A pneumatic gripper's cylinder is closed at its base by this part, which must seal 0.6 MPa and come out for service with only its outer face in reach. Taking the face that rests on a 130×4 DIN 472 ring as zero, it sits in a 129 mm bore that ends in a 45° shoulder starting 6.5 mm up; the piston's 50 mm hub lands on it 7.5 mm up with as much as 7.07 kN, and on the outside there is room inside a 112 mm circle down to the robot adapter, 5 mm below zero. The yearly need is 600.

The hub's blow in the middle is the hard case; the air pressure is spread out. I turn the cap from 6061-T6 and anodise it. It is 7.5 mm thick, and a 104 mm boss inside the ring adds 3.5 mm. At 11 mm the hub's 7.07 kN bends the middle to an estimated 62 MPa, roughly doubled at the edge of the central thread, against a yield of about 240 MPa. Shock at speed is still to be tested.

The rim is 6.3 mm high, 0.2 mm less than the space below the shoulder, so the ring always finds its groove. Its upper edge slopes at 45° to match the shoulder.

A groove with a 125 mm floor holds a 2.5 mm O-ring, squeezed about 19% in the bore.

For removal there is an M6 thread in the boss. It is blind, with 2 mm of metal left above the drilling, so it opens no leak path.

The part in FreeCAD (millimetres):

```python
"""Base cap. Origin at the face that bears on the retaining ring."""

import FreeCAD as App
import Part
from FreeCAD import Vector

BURR = 0.3
EDGE = 0.5
PILOT_DEPTH = 6
SHOULDER_Z = 16.5
PISTON_Z = 17.5
RING_T = 4
CAP_Z = PILOT_DEPTH + RING_T
CAP_FLOAT = 0.2  # under the shoulder, so that the ring always finds its groove
CAP_D, CAP_RIM_H = 128.9, SHOULDER_Z - CAP_FLOAT - CAP_Z
CAP_BOSS_D, CAP_BOSS_H = 104, 3.5
CAP_GROOVE_D = 125
CAP_GROOVE_W = 3.2
CAP_GROOVE_AT = 3.8
PULLER_THREAD, PULLER_THREAD_DEPTH, PULLER_CORE_D, PULLER_CORE_DEPTH = 6, 7.5, 5, 9  # a blind M6 draws the cap out for service


def cap_outside():
    """The cap's turned outside (r, z), from boss and top out to the rim."""
    boss, rim, top = CAP_BOSS_D / 2, CAP_D / 2, PISTON_Z - CAP_Z
    lower = [(boss - EDGE, -CAP_BOSS_H), (boss, EDGE - CAP_BOSS_H), (boss, 0), (rim - BURR, 0), (rim, BURR)]
    upper = [(rim - top + CAP_RIM_H, top), (rim, CAP_RIM_H)]
    return lower, upper


(lower, upper), rim = cap_outside(), CAP_D / 2

# O-ring groove
groove_r = CAP_GROOVE_D / 2
groove_low, groove_high = CAP_GROOVE_AT - CAP_GROOVE_W / 2, CAP_GROOVE_AT + CAP_GROOVE_W / 2
groove = [(rim, groove_low), (groove_r, groove_low), (groove_r, groove_high), (rim, groove_high)]

outline = [(0, lower[0][1]), *lower, *groove, *upper[::-1], (0, upper[0][1])]
points = [Vector(r, 0, z) for r, z in outline]
profile = Part.Face(Part.makePolygon(points + points[:1]))
cap = profile.revolve(Vector(0, 0, 0), Vector(0, 0, 1), 360)

# Thread for a puller
mouth = Vector(0, 0, -CAP_BOSS_H)
cap = cap.cut(Part.makeCylinder(PULLER_THREAD / 2, PULLER_THREAD_DEPTH, mouth))
cap = cap.cut(Part.makeCone(PULLER_THREAD / 2 + BURR, PULLER_THREAD / 2, BURR, mouth))
cap = cap.cut(Part.makeCylinder(PULLER_CORE_D / 2, PULLER_CORE_DEPTH, mouth))

result = cap
Part.show(result)
```
